Design the gate that keeps 13 film frames in a carried rack. It turns on an upright axis in the rack's corner; heights are from the table.

The corner block's top, at 171 mm, has a hole 5.5 mm wide and 12.5 mm deep with a 5.1 mm lifting spring in it. Its underside, at 14 mm, has a hole 3.7 mm wide and 16.5 mm deep, opened to 6.5 mm for the first 5.5 mm. Radial notches there, 3.6 mm wide and 3.3 mm deep, hold the gate open or shut. A finger presses it down to leave a notch, and the spring lifts it into the next.

The frames' centre is 165 mm behind the axis and 189.7 mm inward; their edge radius is 200 mm, at heights 32.7 to 154.2 mm. Open, the gate lies beside the block, whose outer face is 4 mm from the axis. Worst load: 84 N from the frames. Cleanroom; 1,500 a year.

One bent wire can be pivot, arms and gate together. It is 3.5 mm wire, to fit the lower hole and the notches, formed into a C and passivated.

The axis is 251.4 mm from the frames' centre. A reach of 48.5 mm therefore puts the leg about 1.2 mm outside the frames' edge when the arms point at that centre, and the push runs along the arms into the pivots. The leg is 163 mm long between arms. Simply supported under 84 N it sees about 510 MPa, so I use three-quarter-hard 301, which yields near 900 MPa and still bends to an inside radius of one diameter.

The upper end has a 5.3 mm head, which bears in the wide hole and seats the spring. The lower end reaches 15 mm into its hole, so it stays guided when pressed. The upper arm stands 5.5 mm above the block; its bend meets the hole's rim after 4.4 mm, enough to clear the 3.3 mm notch. The wire's spring lets it snap into both holes.

CAD program (FreeCAD, mm):

```python
"""Retainer."""

import FreeCAD as App
import Part
from FreeCAD import Vector
from math import sqrt

M3_BORE = 6.5
NOSE_Z = 14
DECK_Z = 171
WIRE_D, WIRE_R, SWING = 3.5, 5.25, 48.5
ARM_GAP = 5.5
HEAD_D, HEAD_H = 5.3, 1.5  # the upper end is headed, as its bearing and the spring's seat
TOP_STUB, BOTTOM_STUB = 4.5, 15  # wire in each hole
NOTCH_DEPTH = 3.3
RELIEF_D = M3_BORE
INSIDE_R = WIRE_R - WIRE_D / 2
BEND_RISE = INSIDE_R - sqrt(INSIDE_R ** 2 - (WIRE_R - RELIEF_D / 2) ** 2)
WIRE_TOP, WIRE_BOTTOM = DECK_Z + ARM_GAP + WIRE_D / 2, NOSE_Z + NOTCH_DEPTH - BEND_RISE - WIRE_D / 2
WIRE_PATH = [Vector(0, 0, DECK_Z - TOP_STUB), Vector(0, 0, WIRE_TOP), Vector(SWING, 0, WIRE_TOP),
             Vector(SWING, 0, WIRE_BOTTOM), Vector(0, 0, WIRE_BOTTOM), Vector(0, 0, NOSE_Z + BOTTOM_STUB)]


def bent_rod(corners, diameter, radius):
    # every bend is a right angle
    edges = []
    start = corners[0]
    for before, corner, after in zip(corners, corners[1:], corners[2:]):
        back = (before - corner).normalize() * radius
        ahead = (after - corner).normalize() * radius
        middle = corner + (back + ahead) * (1 - sqrt(0.5))
        edges.append(Part.LineSegment(start, corner + back).toShape())
        edges.append(Part.Arc(corner + back, middle, corner + ahead).toShape())
        start = corner + ahead
    edges.append(Part.LineSegment(start, corners[-1]).toShape())
    path = Part.Wire(edges)
    profile = Part.Wire(Part.Circle(corners[0], corners[1] - corners[0], diameter / 2).toShape())
    return path.makePipeShell([profile], True, False)


wire = bent_rod(WIRE_PATH, WIRE_D, WIRE_R)
head = Part.makeCylinder(HEAD_D / 2, HEAD_H, Vector(0, 0, DECK_Z - TOP_STUB))
retainer = wire.fuse(head).removeSplitter()

result = retainer
Part.show(result)
```
